- Underbody of a laboratory balance: carries everything and stands on three feet. 3,000 a year, 1.5 kg at most.
- Datum: bench, below the middle of the glass shield's front; x right, y rear, z up, mm.
- Feet: M6 studs at (±82, -31), hubs rising to z 22; rubber foot at (0, 166), top z 12.
- Weighing cell: M4 threads at (±31, 3.5) and (0, -14), seat z 22; moving parts dip to z 17.8.
- Housing: bosses at (±86, 28) and (±86, 148) end at z 63, at (±87, -72) at z 34. Guide its last 15 mm down over the cell's cone. Skirt inside: x ±103.5, front ±100.9, y -103.4 to 192.5.
- Main board: (±62, 117.5), (±62, 185.5), underside z 53.
- Cell cover: flange z 49, holes (±61, 18), (±61, 88), rear wall y 104.
- Cell loom: eight AWG28 wires from the main board, into the tub under the cover's right flange at y -14, z 46.5.
- Load: 38 N weight plus a 20 N hand. Catch a tilt towards a rear corner.

The base ties feet, cell and housing together within 1.5 kg. I die cast it in aluminium A380 with 4 mm walls, then machine seats and holes. Plate and tub floor cover about 590 cm². At 4 mm that is 236 cm³: 0.65 kg in aluminium, but 1.7 kg in cast iron.

- **Tub:** its floor lies at z 12 to 16, so the cell's moving parts keep 1.8 mm of air. Three bosses raise the cell's seats to z 22.
- **Pillars:** each ends in a tapered cup 16 mm deep. The housing's bosses enter these before its last 15 mm, so it cannot knock the cone.
- **Feet:** three cannot rock, but they leave the rear corners poorly supported. Two stubs at (±42, 168), 2 mm off the bench, catch a tilt.
- **Bulkhead and rim:** they rise to z 49 and close the tub under the cover's rear wall and round its front.
- **Draft:** 3° on the bosses and 8° on the tub let the casting leave its die.

The model, in CadQuery:

```python
"""Base."""

from math import radians, tan
import cadquery as cq

WALL, DRAFT = 2.5, 1.5
BODY_X, BODY_REAR = 106.5, 195.5
CONSOLE_X, CONSOLE_FRONT, CONSOLE_BOW = 103.5, -106, 460
WAIST_Y = (-8, 16)  # where the side swells out
NOSE_Z, SKIRT_Z, RAMP_Y = 30, 45, (-8, 6)
PAN_Y = 89
BASE_T, TUB_X, TUB_Y, TUB_Z = 4, 56, (-36, 184), 12
PILLAR_Z, PILLAR_TOP = 63, 79  # cups in the pillars lead the housing down before it reaches the pan's cone
OUTRIGGERS, OUTRIGGER_Z = [(s * 42, 168) for s in (-1, 1)], 2  # clear of the bench until the balance tips
FLANGE_Z = SKIRT_Z + BASE_T
PILLARS = [(s * 86, y) for y in (28, 148) for s in (-1, 1)]
NOSE_SCREWS = [(s * 87, -72) for s in (-1, 1)]
FEET, FOOT_BOSS_Z, FOOT_TOP, REAR_FOOT, REAR_BOSS_Z = [(-82, -31), (82, -31)], 22, 40, (0, 166), 22
COVER_X = 50
COVER_Y = (-3, 104)
LOOM_NOTCH_Y, LOOM_NOTCH_Z = -14, FLANGE_Z - 4.5
COVER_SCREWS = [(s * 61, y) for y in (18, 88) for s in (-1, 1)]
MAIN_AT = (0, 151.5, FLANGE_Z + 4)
MAIN_HOLES = [(x, y) for x in (-62, 62) for y in (-34, 34)]
CELL_Z = 22
CELL_SCREWS = [(-31, 85.5), (31, 85.5), (0, 103)]  # three points under the fixed end, so that no strain of the base reaches the flexures


def pad(x0, x1, y0, y1, z0, z1, draft=0.0, r=0.0):
    """A block or pocket that narrows by its draft from z0 to z1."""
    plane = cq.Plane(origin=((x0 + x1) / 2, (y0 + y1) / 2, z0), xDir=(1, 0, 0), normal=(0, 0, z1 - z0))
    outline = cq.Sketch().rect(abs(x1 - x0), abs(y1 - y0))
    if r:
        outline = outline.vertices().fillet(r).reset()
    return cq.Workplane(plane).placeSketch(outline).extrude(abs(z1 - z0), taper=draft)


def pins(places, d, z0, z1, draft=0.0):
    """Round bosses or holes that narrow by their draft from z0 to z1."""
    height = abs(z1 - z0)
    start, way = cq.Vector(0, 0, z0), cq.Vector(0, 0, 1 if z1 > z0 else -1)
    if draft:
        pin = cq.Solid.makeCone(d / 2, d / 2 - height * tan(radians(draft)), height, start, way)
    else:
        pin = cq.Solid.makeCylinder(d / 2, height, start, way)
    return cq.Workplane("XY").pushPoints(places).eachpoint(lambda at: pin.moved(at))


def rings(body, places, z):
    """The circular edges round the places at one height."""
    centres = [cq.Vector(x, y, z) for x, y in places]
    return body.edges("%CIRCLE").filter(lambda edge: any((edge.Center() - c).Length < 0.01 for c in centres))


def both_sides(half):
    return [*half, *[(-x, y) for x, y in reversed(half)]]


def near(*point):
    return cq.selectors.NearestToPointSelector((*point, 0))


def under_skirt(up=0.0):
    """All that lies under the skirt's edge, which drops toward the nose."""
    low, high = (RAMP_Y[0] - 0.4 * up, NOSE_Z + up), (RAMP_Y[1] - 0.4 * up, SKIRT_Z + up)
    side = (
        cq.Sketch()
        .polygon([(-200, -60), (300, -60), (300, high[1]), high, low, (-200, low[1]), (-200, -60)])
        .vertices(near(*low)).fillet(14 - up).reset()
        .vertices(near(*high)).fillet(6 + up).reset()
    )
    return cq.Workplane("YZ").placeSketch(side).extrude(200, both=True)


def hull(inset=0.0):
    """The housing's outline, so far inset, as a solid from below the nose to above the flange."""
    nose, body, rear, front, bow = CONSOLE_X - inset, BODY_X - inset, BODY_REAR - inset, CONSOLE_FRONT + inset, CONSOLE_BOW - inset
    corner = front + bow - (bow ** 2 - nose ** 2) ** 0.5
    outline = (
        cq.Workplane("XY")
        .polyline(both_sides([(nose, corner), (nose, WAIST_Y[0]), (body, WAIST_Y[1]), (body, rear)]))
        .threePointArc((0, front), (nose, corner))
        .close()
    )
    plan = cq.Sketch().face(outline.val())
    for x, y, r in ((nose, corner, 28 - inset), (nose, WAIST_Y[0], 40), (body, WAIST_Y[1], 40), (body, rear, 8 - inset)):
        plan = plan.vertices(near(x, y) + near(-x, y)).fillet(r).reset()
    return cq.Workplane("XY", origin=(0, 0, NOSE_Z - 2)).placeSketch(plan).extrude(FLANGE_Z - NOSE_Z + 4, taper=DRAFT)


def cell_places(places):
    return [(-x, PAN_Y - y) for x, y in places]


MAIN_SCREWS = [(x, MAIN_AT[1] + y) for x, y in MAIN_HOLES]


def base_tub(inset=0.0):
    grow = 5 * bool(inset) * tan(radians(8)) - inset
    tub = pad(-TUB_X - grow, TUB_X + grow, TUB_Y[0] - grow, TUB_Y[1] + grow, FLANGE_Z + 5 * bool(inset), TUB_Z + inset, 8, r=16 + grow)
    return tub.faces("<Z").edges().fillet(7 - inset)


def well_walls():
    """The bulkhead behind the cell and the rim round its front, on which the cover shuts."""
    bulkhead = pad(-TUB_X, TUB_X, COVER_Y[1] - 2.6, COVER_Y[1] + 1.8, TUB_Z + BASE_T - 1, FLANGE_Z, 1.5).intersect(base_tub(BASE_T / 2))
    rim = (
        pad(-TUB_X - 0.5, TUB_X + 0.5, TUB_Y[0] + 1.5, 30, NOSE_Z + BASE_T - 1, FLANGE_Z, 2, r=6)
        .cut(pad(BASE_T - TUB_X - 0.3, TUB_X - BASE_T + 0.3, TUB_Y[0] + 5.2, 40, FLANGE_Z, NOSE_Z + BASE_T - 1, 2, r=2))
        .cut(pad(COVER_X, TUB_X + 2, LOOM_NOTCH_Y - 2.7, LOOM_NOTCH_Y + 2.7, FLANGE_Z, LOOM_NOTCH_Z, 5))
        .cut(under_skirt(1))
    )
    return bulkhead, rim


floor, (bulkhead, rim) = TUB_Z + BASE_T, well_walls()

# the tub under the skirt, rounded where they meet, then hollowed
tub_joint = cq.selectors.BoxSelector(
    (-TUB_X - 1, TUB_Y[0] - 1, NOSE_Z - 1), (TUB_X + 1, TUB_Y[1] + 1, SKIRT_Z + 1), boundingbox=True
)
base = hull(WALL + 0.6).cut(under_skirt()).union(base_tub())
base = base.edges(tub_joint).fillet(1)
base = base.intersect(under_skirt(BASE_T)).cut(base_tub(BASE_T))

# bosses, each with the height of the face it stands on
for places, d, z0, z1, root in (
    (PILLARS, 18, FLANGE_Z - 1, PILLAR_TOP, FLANGE_Z),
    (cell_places(CELL_SCREWS), 10.5, floor - 1, CELL_Z, floor),
    ([REAR_FOOT], 10.5, floor - 1, REAR_BOSS_Z, floor),
    (MAIN_SCREWS, 7.5, FLANGE_Z - 1, MAIN_AT[2], FLANGE_Z),
    (FEET, 13, NOSE_Z + 1, FOOT_BOSS_Z, NOSE_Z),
    (FEET, 13, NOSE_Z + 1, FOOT_TOP, NOSE_Z + BASE_T),
):
    base = base.union(pins(places, d, z0, z1, 3))
    base = rings(base, places, root).fillet(0.6)
base = base.union(pins(OUTRIGGERS, 7, TUB_Z + 2, OUTRIGGER_Z, 3))

# the bulkhead, rounded into the tub's walls and floor
bulkhead_joint = cq.selectors.BoxSelector(
    (-TUB_X + 2, COVER_Y[1] - 3.5, floor - 1), (TUB_X - 2, COVER_Y[1] + 2.5, FLANGE_Z - 1)
)
base = base.union(bulkhead).edges(bulkhead_joint).fillet(0.6)
base = base.union(rim)

# hollows and cups of the pillars
base = base.cut(pins(PILLARS, 11.5, SKIRT_Z, PILLAR_Z - BASE_T, 3))
base = rings(base, PILLARS, PILLAR_Z - BASE_T).fillet(0.6)
base = base.cut(pins(PILLARS, 10.4, PILLAR_TOP, PILLAR_Z, 3))

# screw holes
base = (
    base.cut(pins(FEET, 6, FOOT_BOSS_Z, FOOT_TOP))
    .cut(pins([REAR_FOOT], 4, TUB_Z, REAR_BOSS_Z))
    .cut(pins(cell_places(CELL_SCREWS), 4.5, TUB_Z, CELL_Z))
    .cut(pins(MAIN_SCREWS + COVER_SCREWS, 3, SKIRT_Z, MAIN_AT[2]))
    .cut(pins(PILLARS + NOSE_SCREWS, 4.5, NOSE_Z, PILLAR_Z))
)

result = base
```
